- Keeps a small motor seated in its gearbox. Datum: motor axis at the motor's front face, distances measured rearward.
- The motor ends at 25 mm, with a round boss 10 mm across and 2 mm high. It is 15.1 mm over its flats.
- The gearbox body ends at 0. Its neck, 17.4 mm over the flats, covers the motor to 11 mm.
- Each neck flat has a hook: a post 3 mm wide from 4 to 6 mm, with 1.3 mm under a lip that reaches 1 mm forward of it.
- Solder terminals, 0.2 mm thick, stand on one motor flat, 5 mm either side of the axis.
- Two leads, 1.3 mm thick, are to be held against the motor.
- Fitted and removed by hand, without tools. Dry, indoors.
- 20,000 a year.

It has to stretch over two hooks and then keep pulling, which calls for a soft elastic material: moulded TPU, 1 mm thick.

The strap is a U that passes behind the motor. As moulded it is 0.5 mm shorter than the distance it spans, so once hooked on it presses the motor into the neck. Its legs are 6.4 mm wide and pass between the terminals with 1.7 mm to spare on each side.

Each leg has an eye 5 mm long and 3.2 mm wide for the 3 mm post. This leaves 1.6 mm of strap on each side and 3 mm beyond the eye to pull on. At the back the band widens to a ring 14 mm across, with a 10.4 mm hole for the motor's boss, which centres it. The leads are pinched between leg and motor, which keeps them in place but does not spare the solder. Stretched by 0.5 mm in 20.5 mm, a leg of soft TPU (about 30 MPa) pulls with some 4 N. It bends over the leads by about 13° in all, so it presses on them with about 1 N, and a tug of about that size slips them through. Where harder tugs are expected, fix the leads to the motor with a dab of hot-melt glue beside the strap.

The part in CadQuery (millimetres):

```python
"""Motor strap. Shorter than it sits by STRAP_STRETCH, so it presses the motor into the neck.

The origin lies on the motor's axis, 26 mm ahead of the motor's front face; x points forward.
"""

import cadquery as cq

BOX_BACK = 26
NECK_L = 11
NECK_T = 17.4
HOOK_X = -31
HOOK_L = 2
HOOK_W = 3
HOOK_LIP = 1
RUN = 0.2
LEAD_IN = 0.3
CAN_FLATS = 15.1
CAN_L = 20
CAP_L = 5
REAR_BOSS = (10, 2)
STRAP_T, STRAP_W, STRAP_EYE, STRAP_END, STRAP_STRETCH = 1, 6.4, 14, -27, 0.5
STRAP_BACK = -BOX_BACK - CAN_L - CAP_L + STRAP_STRETCH  # where it bears on the end cap


def strap_side(offset):
    """The strap's inner face seen from the side, moved outward by offset."""
    leg, root = NECK_T / 2 + offset, CAN_FLATS / 2 + LEAD_IN + offset
    upper = [(STRAP_BACK - offset, root), (-BOX_BACK - NECK_L - 1, leg), (STRAP_END, leg + RUN)]
    return (
        cq.Workplane("XZ")
        .polyline(upper + [(x, -z) for x, z in reversed(upper)])
        .close()
        .extrude(STRAP_EYE, both=True)
        .edges("|Y")
        .edges("<X")
        .fillet(0.8 + offset)
    )


outline = (
    cq.Workplane("YZ", origin=(STRAP_END, 0, 0))
    .placeSketch(cq.Sketch().rect(STRAP_W, 2 * NECK_T).circle(STRAP_EYE / 2).clean())
    .extrude(-BOX_BACK - CAN_L)
)
boss_eye = (
    cq.Workplane("YZ", origin=(STRAP_BACK, 0, 0))
    .circle(REAR_BOSS[0] / 2 + RUN)
    .extrude(2 * STRAP_T, both=True)
)
# eyes for the hooks
hook_eyes = (
    cq.Workplane("YZ", origin=(HOOK_X + HOOK_L / 2, 0, 0))
    .rect(HOOK_W + RUN, 2 * NECK_T)
    .extrude(-(2 * HOOK_L + HOOK_LIP))
)

strap = (
    strap_side(STRAP_T)
    .cut(strap_side(0))
    .intersect(outline, clean=True)
    .cut(boss_eye)
    .cut(hook_eyes)
)

result = strap
```
